This panel closes one long side of an indoor transformer case, 610 mm wide. A conduit stands just in front, so the panel has to leave sideways, by hand, to either end.

Take the top of the ledge it stands on as zero height, and the middle of the case as zero width. A lip in front ends at 8 mm height, and the cover's skirt begins at 381. Behind lie wall flanges and two stays, flush with each other. The slot between them and the lip or skirt is 2.7 mm before painting. All faces get 0.08 mm of powder. The skirt's air slots begin at 422.5 and must stay open.

Two M5 screws pass through the skirt and the panel at 409 height, 294 to each side. One M5 earthing screw, with a 10 mm toothed washer, bears on the panel itself at 352 height, 294 to the left.

Someone may lean on it. We build 400 a year.

A slot of 2.7 that must let the panel out at either end rules out any flange or handle. The panel is therefore one flat sheet of 1.5 mm DC01, laser-cut and powder coated. Play is 1.2, or about 0.9 once four faces are coated. The stays behind support it when someone leans on it, so it needs no stiffening bends.

It is 610 wide, flush with the case, and 420 high, which ends 2.5 below the air slots. That laps 8 behind the lip and 39 behind the skirt, and puts the two upper screws 11 from the top edge. Corners are rounded to 5.

The screw holes are 7 for M5, which leaves 1 all round for error between skirt, panel and nut. The earthing hole is only 6, so that the 10 mm washer keeps a 2 mm ring of metal to bite on. That seat is masked from the powder. The panel weighs 3 kg, light enough to slide by hand.

CAD program (OpenSCAD, mm):

```openscad
// Access panel. Flat sheet over the plain side of the coils; it stands on z = 0, with its inner face on y = 0.

$fn = 96;

SIDES = [-1, 1];
CASE_W = 610;
SKIN = 1.5;  // thickness of the sheet
PANEL_Z = 146;
PANEL_H = 420;
PANEL_CORNER = 5;
SCREW_IN = 11;  // case screws, from the ends
SCREW_X = CASE_W / 2 - SCREW_IN;
PANEL_SCREW_Z = 555;
SCREW_CLEAR = 7;
// a small pan head on each panel, whose toothed washer earths it
EARTH_SCREW_Z = 498;
EARTH_SCREW_CLEAR = 6;

module panel_profile() {
    difference() {
        translate([0, PANEL_H / 2])
            offset(r = PANEL_CORNER)
                square([CASE_W - 2 * PANEL_CORNER, PANEL_H - 2 * PANEL_CORNER], center = true);
        for (s = SIDES)
            translate([s * SCREW_X, PANEL_SCREW_Z - PANEL_Z])
                circle(d = SCREW_CLEAR);
        translate([-SCREW_X, EARTH_SCREW_Z - PANEL_Z])
            circle(d = EARTH_SCREW_CLEAR);
    }
}

module panel() {
    rotate([90, 0, 0])
        linear_extrude(height = SKIN)
            panel_profile();
}

panel();
```
